A grinding machine's tailstock is clamped to the table by one bolt, which slides along a T-slot and is tightened from above by a lever nut. The slot is 14 mm wide at the top and 24 mm wide by 9 mm high below; from the underside of its lips the bolt passes a 13.5 mm hole and reaches the nut's seat 117 mm up, where the nut has an M12 thread 22 mm deep. Two stop screws with 10 mm heads stand in the slot 453 mm apart, and the bolt must travel 415 mm between them. A pull of 150 N at 62 mm tightens it to about 3,900 N (9.3 N m / (0.2 x 12 mm)), among oil and grit; 40 a year are needed.

The slot shapes the head. At 23 mm wide and 8.8 mm high it slides freely in the 24 x 9 mm space but cannot turn while the nut is tightened. Its length of 28 mm follows from the stops: 453 - 10 - 28 = 415 mm of travel. The head bears on 4.5 mm of lip at each side, so 3,900 N presses with 3,900 / (2 x 4.5 x 28) = 15 MPa.

The shank is 12 mm thick and 135 mm long. It enters the nut by 18 mm, one and a half diameters, and stops 4 mm short of the end of its thread. The M12 thread covers the last 30 mm and so begins 12 mm below the nut's seat, which leaves room to tighten. At its root, 76 mm², the tension is 51 MPa, low for C45.

Head and shank are cut from one bar, the shank turned and the head milled, so no joint carries the pull. It is blackened.

The part in CadQuery (millimetres):

```python
"""Tee bolt."""

import cadquery as cq

TEE_HEAD = 28

head = (
    cq.Workplane("XY", origin=(0, 0, -8.8))
    .rect(23, TEE_HEAD)
    .extrude(8.8)
    .edges("|Z")
    .fillet(2)
)

bolt = (
    head.union(cq.Workplane("XY", origin=(0, 0, -1)).circle(12 / 2).extrude(136))
    .faces(">Z")
    .edges()
    .chamfer(0.5)
)

result = bolt
```
